- The part keeps a floating seal ring in the top of a wafer robot's body, and comes off when the seal is changed.
- Datum: column axis and the body's top face.
- Body: a round recess of 128.5 mm, 3 mm deep, with four M3 threads in its floor on a 117 mm circle, at 45° to the main axes.
- Below the recess's floor lie the seal, 93 mm outside, and a foam ring of 101 mm round it. The seal must stay free to shift sideways.
- The column, 85 mm, slides and turns through the middle, and must not touch this part.
- Load: only the drag of the dry seal as the column rises.
- Nothing may stand above the top face, which is wiped with alcohol and water.
- Cleanroom air, 20 to 25 °C. Yearly need: 300.

A flat ring does this job, so I have it laser cut from 3 mm 6061-T6 sheet. The holes are then drilled and countersunk in a jig.

- At 3 mm thick it fills the recess and ends flush with the top. The outside is 128 mm, which leaves 0.25 mm all round for dropping it in.
- The bore is 89 mm. It clears the column by 2 mm and overlaps the 93 mm seal by 2 mm, so it holds the seal down and stays off the moving steel.
- Four countersunk M3 screws leave no heads to catch a wiping cloth. The countersinks are 6.7 mm wide and meet the 3.4 mm holes 1.7 mm down, which leaves 1.3 mm of straight hole below them and 2.1 mm of metal to the rim.
- The seal's drag is small, and the ring lies on the recess's floor, so it needs no ribs.

The part in build123d (millimetres):

```python
"""Seal retainer. The column's axis is z; z = 0 is the ring's underside, 3 mm below the body's top face."""

import math
from build123d import *

UP = (0, 0, 1)
RIGHT = (1, 0, 0)
CLEAR = {3: 3.4, 4: 4.5, 5: 5.5, 6: 6.6}
SUNK_HEAD = 2.24  # ISO 10642 head, in thread diameters


def polar(r, degrees, centre=(0, 0)):
    return centre[0] + r * math.cos(math.radians(degrees)), centre[1] + r * math.sin(math.radians(degrees))


def circle_of(d, count, start=0, centre=(0, 0)):
    return [polar(d / 2, start + 360 * k / count, centre) for k in range(count)]


RETAINER_D, RETAINER_T, COLUMN_HOLE = 128, 3, 89
RETAINER_SCREWS = circle_of(117, 4, 45)
LOW, HIGH = (Align.CENTER, Align.CENTER, Align.MIN), (Align.CENTER, Align.CENTER, Align.MAX)
CUT = Mode.SUBTRACT


def facing(point, way):
    """A place whose z axis looks along way."""
    return Location(Plane(origin=point, x_dir=RIGHT if abs(way[2]) == 1 else Vector(UP).cross(Vector(way)), z_dir=way))


def on_z(points, z, way=UP, about=(0, 0)):
    return [facing((x + about[0], y + about[1], z), way) for x, y in points]


def disc(d, z0, z1, at=((0, 0),), mode=Mode.ADD):
    with Locations(*on_z(at, z0)):
        Cylinder(d / 2, z1 - z0, align=LOW, mode=mode)


def bore(d, z0, z1, at=((0, 0),)):
    disc(d, z0, z1, at, CUT)


def drill(places, d, depth):
    with Locations(*places):
        Cylinder(d / 2, depth, align=HIGH, mode=CUT)


def countersink(places, m, depth):
    drill(places, CLEAR[m], depth)
    with Locations(*places):
        Cone(m / 2, SUNK_HEAD * m / 2, (SUNK_HEAD - 1) * m / 2, align=HIGH, mode=CUT)


def ring(outer, inner, height):
    with BuildPart() as piece:
        disc(outer, 0, height)
        bore(inner, 0, height)
    return piece.part


with BuildPart() as retainer:
    add(ring(RETAINER_D, COLUMN_HOLE, RETAINER_T))
    countersink(on_z(RETAINER_SCREWS, RETAINER_T), 3, RETAINER_T)

result = retainer.part
```
